This is the drive wheel of a 9.5 kg robotic mower, turned by a 12 mm axle with a 5 × 30 mm pin across it. Measured outward from the pin's centre, the axle ends at 24 mm with an M5 thread, and a seal housing reaches up to −9.5 mm. A rubber tyre covers −7 to 37 mm; its bore is 154.6 mm across at the inner end and 153.5 mm near the outer one, with twelve closed pockets 3 mm wide and 3.2 mm deep from −3 to 13 mm. A cap's flange seats at 35 mm; its skirt is 149.7 mm across, with barbs of 151.2 mm that stand out fully 2.3 mm behind the flange. The wheel carries up to 54 N and a peak of 11.8 Nm in wet grass, and is fitted by hand. Yearly need: 60,000.

Torque enters through the pin, so the hub has a slot across its back with a funnel mouth that finds the pin. Each end of the pin bears on about 9 mm of plastic with 11,800 / (2 × 10.5) = 562 N. The pin is round and the slot's walls are flat, so it touches them along a line and dents them until the strip is wide enough. PP yields at about 30 MPa, but under a dent the plastic round it hems it in, and it carries about 70 MPa. The strip is then 562 / (9 × 70) = 0.9 mm wide and the dent 0.9² / (8 × 2.5) = 0.04 mm deep. At a radius of 10.5 mm this gives the wheel about 0.2° of play each way. PP stands that as a peak, doesn't mind water, and moulds cheaply.

The hub ends 0.3 mm beyond the axle, so a washer and screw in the axle's end pull the wheel onto the pin.

The rim is 157 mm across and stretches the tyre by about 1.6%. It tapers outward for the mould, and a tyre could creep along that taper. Twelve keys, 3 mm wide, 2 mm high and 16 mm long, sit in the tyre's closed pockets and stop both creep and slip. Ten 2 mm ribs stiffen the dished web. A small bead inside the outer edge holds the cap's barbs.

The part in build123d (millimetres):

```python
"""Wheel. z points outward along the axle; the centre of the pin lies at z = 46."""

import math
from build123d import *

AXLE_D = 12
GEAR_Z = 9
GEAR_W = 8
AXLE_PINS = (GEAR_Z + GEAR_W / 2, 46)
AXLE_END = 70
PIN_D = 5
PIN_L = 30
TYRE_Z = (39, 83)
RIM_R = 78.5
TYRE_KEY_Z = (TYRE_Z[0] + 4, TYRE_Z[0] + 20)  # the rim's keys lie in closed pockets, so the tyre can neither turn nor walk off


def tan(degrees):
    return math.tan(math.radians(degrees))


def oblong(x0, x1, y0, y1, r=0):
    return [(x0, y0, r), (x1, y0, r), (x1, y1, r), (x0, y1, r)]


def contour(corners, z=0, grow=0, least=0.3):
    """The closed wire through corners (x, y) or (x, y, radius), set outward by grow; no radius shrinks under the least."""
    spots = [Vector(c[0], c[1], z) for c in corners]
    hand = math.copysign(1, sum(a.X * b.Y - a.Y * b.X for a, b in zip(spots, spots[1:] + spots[:1])))
    turns = []
    for k, spot in enumerate(spots):
        into, out = (spot - spots[k - 1]).normalized(), (spots[(k + 1) % len(spots)] - spot).normalized()
        tip = spot + Vector(into.Y + out.Y, -into.X - out.X) * (hand * grow / (1 + into.dot(out)))
        r = corners[k][2] if len(corners[k]) > 2 else 0
        if r:
            r = max(r + grow * hand * math.copysign(1, into.cross(out).Z), least)
            half = math.acos(into.dot(out)) / 2
            turns.append([tip - into * (r * math.tan(half)), tip + (out - into).normalized() * (r / math.cos(half) - r),
                          tip + out * (r * math.tan(half))])
        else:
            turns.append([tip])
    edges = []
    for turn, after in zip(turns, turns[1:] + turns[:1]):
        edges += [Edge.make_three_point_arc(*turn)] if len(turn) == 3 else []
        edges += [Edge.make_line(turn[-1], after[0])] if (turn[-1] - after[0]).length > 1e-6 else []
    return Wire(edges)


def slab(corners, z0, z1, draft=1.0, grow=0, on=Plane.XY):
    """An outline drawn at z0 and carried to z1, narrowing by the draft."""
    if not draft:
        return Solid.extrude(Face(on * contour(corners, z0, grow)), on.z_dir * (z1 - z0))
    return Solid.make_loft([on * contour(corners, z0, grow), on * contour(corners, z1, grow - tan(draft) * abs(z1 - z0))], ruled=True)


def peg(x, y, z0, z1, d, draft=1.0, on=Plane.XY):
    """A boss or a core pin of diameter d at z0, narrowing toward z1."""
    base = Plane(on.from_local_coords((x, y, z0)), on.x_dir, on.z_dir * math.copysign(1, z1 - z0))
    return Solid.make_cone(d / 2, d / 2 - tan(draft) * abs(z1 - z0), abs(z1 - z0), base) if draft else Solid.make_cylinder(d / 2, abs(z1 - z0), base)


def lathed(profile, axis=Axis.Z):
    """A profile (r, z) or (r, z, radius) revolved about z."""
    return Solid.revolve(Face(Plane.XZ * contour(profile)), 360, axis)


def turned(shapes, count, first=0):
    """Copies of the shapes at even steps about z."""
    return [s.rotate(Axis.Z, first + 360 * k / count) for k in range(count) for s in shapes]


def cut(*shapes):
    add(list(shapes), mode=Mode.SUBTRACT)


def pin_slot(z):
    """The slot that takes the torque from a cross pin at z; the funnel at its mouth centres the pin."""
    outline = oblong(-PIN_L / 2 - 0.2, PIN_L / 2 + 0.2, 0.02 - PIN_D / 2, PIN_D / 2 - 0.02)
    return slab(outline, z + PIN_D / 2, z - 5, -0.55) + slab(outline, z - 4.2, z - 2.4, 45, 1.6)


inner, outer = TYRE_Z
pin, end, bore, r = AXLE_PINS[1], AXLE_END + 0.3, RIM_R - 2.6, AXLE_D / 2 + 0.08
with BuildPart() as wheel:
    add(lathed([(r + 0.14, pin - 4), (9.2, pin - 4), (9.4, pin + 3), (30, pin + 3), (RIM_R - 6, inner + 1), (RIM_R - 0.1, inner + 1),
                (RIM_R, TYRE_KEY_Z[0]), (RIM_R - 0.55, outer - 2), (bore - 0.3, outer - 2), (bore - 1, outer - 3.6), (bore - 1, outer - 3.8),
                (bore - 0.3, outer - 4.3), (bore - 0.8, inner + 3.8), (RIM_R - 6, inner + 3.8), (30, pin + 5.8), (9.4, pin + 5.8), (9.2, end),
                (r + 0.14, end), (r, pin + 10)]))
    add(slab(oblong(-19.5, 19.5, -7, 7, 3), pin + 4, pin - 4) - peg(0, 0, pin - 5, pin + 5, 15, 0))
    add(turned([slab(oblong(9, bore, -1, 1), inner + 2, pin + 19, 0.5)
                & lathed([(0, pin + 4.5), (30, pin + 4.5), (RIM_R - 6, inner + 2.5), (RIM_R, inner + 2.5), (RIM_R, 90), (0, 90)])], 10))
    add(turned([slab(oblong(RIM_R - 1.5, RIM_R + 2, -1.5, 1.5), *TYRE_KEY_Z, 0.55)], 12, 15))  # keys for the tyre
    cut(pin_slot(pin))

result = wheel.part
```
